A gearbox drives a pinion on a toothed rack, and the play between them must be adjustable. Your part carries the gearbox and slides on a flat base plate, toward the rack or away from it, by 3 mm each way.

All positions are from the gearbox's axis, with x pointing away from the rack. The gearbox has an 80 mm pilot and four M8 threads, 17 deep, on a 100 mm circle; its body is 115 mm across. The pinion, 64 mm across, hangs below through a hole in the base. The base has M8 threads at x ±35, y ±78. An adjusting screw pushes on your edge from a block whose face is at x = 61. The rack pushes the pinion with up to 3.2 kN along y, 1.2 kN along x and 1.1 kN along the pinion's axis, 47 mm below the gearbox's flange. Three per machine, 900 a year.

The part is a flat plate with one accurate bore, so I mill it from 15 mm 6061. The 80 mm pilot is bored and chamfered 0.5 at both mouths. The gearbox's shaft and the pinion's hub pass through it too.

For the adjustment there are four slots at the base's threads, 9 mm wide with 6 mm between end centres, along x. That gives the 3 mm each way. The plate is 116 wide, so its edge stands 3 mm from the push block and still covers the gearbox. It is 184 long, to take in the slots at ±78.

The gearbox's screws come from below. Their 8 mm heads sit in counterbores 9 deep, so the underside slides flat on the base, and 6 mm of plate stays under each head.

The slots leave 0.5 mm on each side of their screws, so the screws' grip must hold the plate against the rack. The 3.2 kN along y and 1.2 kN along x, with a twist of 3.2 x 32 = 102 N m about the gearbox's axis, put at most 1.1 kN on one screw. Tightened to 20 N m, an M8 clamps with about 12 kN, and at a friction of 0.15 it holds 1.8 kN. Tilting about the base is 3.2 x (47 - 15) = 102 N m, or about 0.7 kN on a pair of screws 156 apart. The two smaller forces add about 75 N m the other way, or 1.1 kN on a pair 70 apart, which M8 screws hold easily.

The model, in build123d:

```python
"""Reducer plate. The slots run along x, toward the rack, and set the backlash."""

import math
from build123d import *

Z = Vector(0, 0, 1)
SIDES = (1, -1)  # right, left
CLEAR = {3: 3.4, 4: 4.5, 5: 5.5, 6: 6.6, 8: 9, 10: 11}  # ISO 273, medium
SINK = {4: (8, 4.5), 5: (10, 5.5), 6: (11, 6.5), 8: (15, 9)}  # counterbore and its depth
LEAD_IN = 0.5  # chamfer on bores and sockets; pilots are H7 on h7
REDUCER_PILOT = 80
REDUCER_PCD = 100
PLATE = 15
MOUNT_W, MOUNT_L, MOUNT_SLOT, MOUNT_BOLTS = 116, 184, 6, [(u, v) for u in (-35, 35) for v in (-78, 78)]


def along(point, way):
    """A place at a point, with its z along way."""
    return Plane(Vector(point), z_dir=Vector(way)).location


def bosses(points, way, d, length, mode=Mode.ADD):
    with Locations(*[along(p, way) for p in points]):
        Cylinder(d / 2, length, align=(Align.CENTER, Align.CENTER, Align.MIN), mode=mode)


def holes(points, way, d, depth):
    bosses(points, way, d, depth, Mode.SUBTRACT)


def counterbores(points, way, size, depth):
    holes(points, way, CLEAR[size], depth)
    holes(points, way, *SINK[size])


def lead_in(part, d):
    """Chamfers both mouths of a bore."""
    chamfer([e for e in part.edges().filter_by(GeomType.CIRCLE) if abs(2 * e.radius - d) < 0.01], LEAD_IN)


def square(pitch):
    return [(u * pitch / 2, v * pitch / 2) for u in SIDES for v in SIDES]


def bolt_circle(d):
    return square(d / math.sqrt(2))


with BuildPart() as plate:
    with BuildSketch():
        RectangleRounded(MOUNT_W, MOUNT_L, 6)
        Circle(REDUCER_PILOT / 2, mode=Mode.SUBTRACT)
        with Locations(*MOUNT_BOLTS):
            SlotCenterToCenter(MOUNT_SLOT, CLEAR[8], mode=Mode.SUBTRACT)
    extrude(amount=PLATE)
    lead_in(plate, REDUCER_PILOT)
    counterbores([(x, y, 0) for x, y in bolt_circle(REDUCER_PCD)], Z, 8, PLATE)

result = plate.part
```
